A small swinging arm carries one spray nozzle of a crop-spraying drone, which uses twelve, so 1,200 a year. It turns on a 6 mm shoulder screw in a slot 14.6 mm wide, whose flat roof lies 9 mm above the screw's axis, our datum. Disc springs 12.5 mm across press on its side with nearly 300 N, so that it stays where a hand puts it, between level and 60° down, with a stop at both ends. The nozzle has an M10 × 1 stem 15 mm long; with the arm level, its shoulder sits 82 mm out and 42 mm below the datum. A 6 mm hose with a 7.2 mm ferrule comes down to the stem from above. The nozzle's flat fan must not turn. A hand may push the nozzle upward with 50 N.

At 1,200 a year a mould pays, and glass-filled PA6 gives a stiff arm that doesn't rust.

The arm is 14 mm wide. The mould parts at its middle plane, from which the walls draft 0.6° to each side. Pockets from both sides leave a 3 mm web between flanges, so no section is thick enough to sink badly. Pushed with 50 N, the flanges carry 50 × 73 / (14 × 2.4 × 17) = about 6 MPa at the slot's mouth.

Two flats on the hub, 60° apart, meet the slot's roof and are the stops. An eye 13 mm across, round the 6.25 mm pivot hole, takes the springs.

The post is cored right through for the hose, and its M10 × 1 thread is cut after moulding. An M3 thread in the post's end takes a screw that locks the nozzle's stem.

The part in CadQuery (millimetres):

```python
"""Fork arm."""

import math
import cadquery as cq


def polar(radius, degrees, across=0):
    a = math.radians(degrees)
    return (radius * math.cos(a) - across * math.sin(a), radius * math.sin(a) + across * math.cos(a))


FORK_T = 14
FORK_ROOF = 9
FORK_SWING = 60
FORK_PIN_D = 6
POST_X, POST_Z, FORK_WEB = 82, (-42, -17), 3
FORK_OUTLINE = [(9, FORK_ROOF), (POST_X + 9, POST_Z[1], 2), (POST_X + 9, POST_Z[0], 1), (POST_X - 9, POST_Z[0], 1), (POST_X - 9, -26, 2), (2, -8.5, 4), (-7, -7, 5),
                polar(math.hypot(FORK_ROOF, 6), 90 + FORK_SWING + math.degrees(math.atan2(6, FORK_ROOF))),
                polar(math.hypot(FORK_ROOF, 2), 90 + FORK_SWING + math.degrees(math.atan2(2, FORK_ROOF))), (-7, 5), (-3.5, 7.8), (0, 8.5), (3, FORK_ROOF)]
FORK_TAIL_CORE = ((-6.6, -1.2), 2.8)
FORK_POCKET, FORK_EYE = [(3.5, 6.6), (8, 6.6), (75, -14.5, 1), (75, -24, 1), (3.5, -6.2)], 6.5
NOZZLE_TAP_D, NOZZLE_TAP_DEPTH = 10, 31  # M10 x 1 nozzle stem
POST_TAP_D, POST_TAP_DEPTH = 3, 5.5  # its screw keeps the nozzle's fan across the line of flight


def outline(points):
    """A flat face through (x, y) or (x, y, corner radius)."""
    wire = cq.Wire.makePolygon([cq.Vector(*p[:2]) for p in points], close=True)
    sketch = cq.Sketch().face(wire)
    for x, y, *radius in points:
        if radius:
            sketch = sketch.vertices(cq.selectors.NearestToPointSelector((x, y, 0))).fillet(radius[0]).reset()
    return sketch


def moulded_fork_arm():
    depth = (FORK_T - FORK_WEB) / 2
    eye = cq.Workplane(obj=cq.Solid.makeCone(
        FORK_EYE, FORK_EYE + depth * math.tan(math.radians(1)), depth,
        pnt=cq.Vector(0, -FORK_T / 2, 0), dir=cq.Vector(0, 1, 0)))
    pocket = (
        cq.Workplane("XZ", origin=(0, -FORK_T / 2, 0))
        .placeSketch(outline(FORK_POCKET))
        .extrude(-depth, taper=1)
        .cut(eye)
    )
    (x, z), d = FORK_TAIL_CORE
    tail_core = cq.Workplane(obj=cq.Solid.makeCone(
        d / 2, (d - 0.2) / 2, depth,
        pnt=cq.Vector(x, -FORK_T / 2, z), dir=cq.Vector(0, 1, 0)))
    half = (
        cq.Workplane("XZ")
        .placeSketch(outline(FORK_OUTLINE))
        .extrude(FORK_T / 2, taper=0.6)
        .cut(pocket)
        .cut(tail_core)
    )
    pin = cq.Workplane("XZ").circle((FORK_PIN_D + 0.25) / 2).extrude(FORK_T / 2, both=True)
    return half.mirror("XZ", union=True).cut(pin)


nozzle_tap = (
    cq.Workplane("XY", origin=(POST_X, 0, POST_Z[0]))
    .circle(NOZZLE_TAP_D / 2)
    .extrude(NOZZLE_TAP_DEPTH)
)
post_tap = (
    cq.Workplane("YZ", origin=(POST_X + 9, 0, POST_Z[0] + 9))
    .circle(POST_TAP_D / 2)
    .extrude(-POST_TAP_DEPTH)
)

result = moulded_fork_arm().cut(nozzle_tap).cut(post_tap)
```
